A servo's pushrod has to turn a drone's control surface, and this small lever passes its pull on. The surface offers a flat, 5 mm below the hinge axis and behind it, with room to 30 mm behind the axis; the rod ends in a clevis with a 1.6 mm pin and jaws 1.9 mm apart. The servo's own arm is 15 mm long and the surface should turn by the same angle, up to 25 degrees each way, with a peak torque of 0.6 N m; four surfaces on each aircraft make 240 a year, all exposed to weather.

For equal angles the pin must be 15 mm from the hinge axis, straight below it. The flat lies behind the axis, so the lever leans forward from its foot.

With the arm straight down the peak pull is 0.6/0.015 = 40 N; at 25 degrees the rod's lever shrinks to 13.6 mm, and the pull grows to 0.6/0.0136 = 44 N. The blade is 1.6 mm thick, which leaves 0.3 mm in the clevis. At the foot it is 18 mm wide, but it leans, and is weakest square across its lean at the front corner: 7.7 mm wide, with a section modulus of 1.6 x 7.7²/6 = 16 mm³. With the surface 25 degrees up, the rod's 44 N act there as 40 N on a lever of 5.4 mm and 19 N on one of 8.4 mm, and 28 N of them run along the blade. The stress is (40 x 5.4 + 19 x 8.4)/16 + 28/(1.6 x 7.7) = 26 MPa, about half of PA12's strength of 48 MPa. The pin's bearing pressure is 44/(1.6 x 1.6) = 17 MPa, fair for PA12. The hole is 1.8 mm.

The foot is 22 x 14 mm and 1.2 thick, for a glued joint of about 300 mm², with rounded corners that do not start to peel. Foot and blade stand square to each other, which sintering makes in one go. Dyeing is finish enough.

CAD program (CadQuery, mm):

```python
"""Horn."""

import cadquery as cq

SERVO = (30, 29, 10)
SERVO_FACE = SERVO[2] / 2
ARM_L = 15
ARM_T = 1.6
HORN_FOOT, HORN_X, HORN_HOLE = (22, 14), -16, 1.8

foot = (
    cq.Workplane("XY", origin=(HORN_X, 0, -SERVO_FACE))
    .rect(*HORN_FOOT)
    .extrude(-1.2)
    .edges("|Z")
    .fillet(3)
)

arm = (
    cq.Workplane("XZ")
    .polyline([(-25, -SERVO_FACE - 1), (-1, -ARM_L - 2.4), (1.5, 2 - ARM_L), (-7, -SERVO_FACE - 1)])
    .close()
    .extrude(ARM_T / 2, both=True)
    .moveTo(0, -ARM_L)
    .circle(2.8)
    .extrude(ARM_T / 2, both=True)
    .moveTo(0, -ARM_L)
    .circle(HORN_HOLE / 2)
    .extrude(ARM_T, both=True, combine="cut")
)

result = foot.union(arm)
```
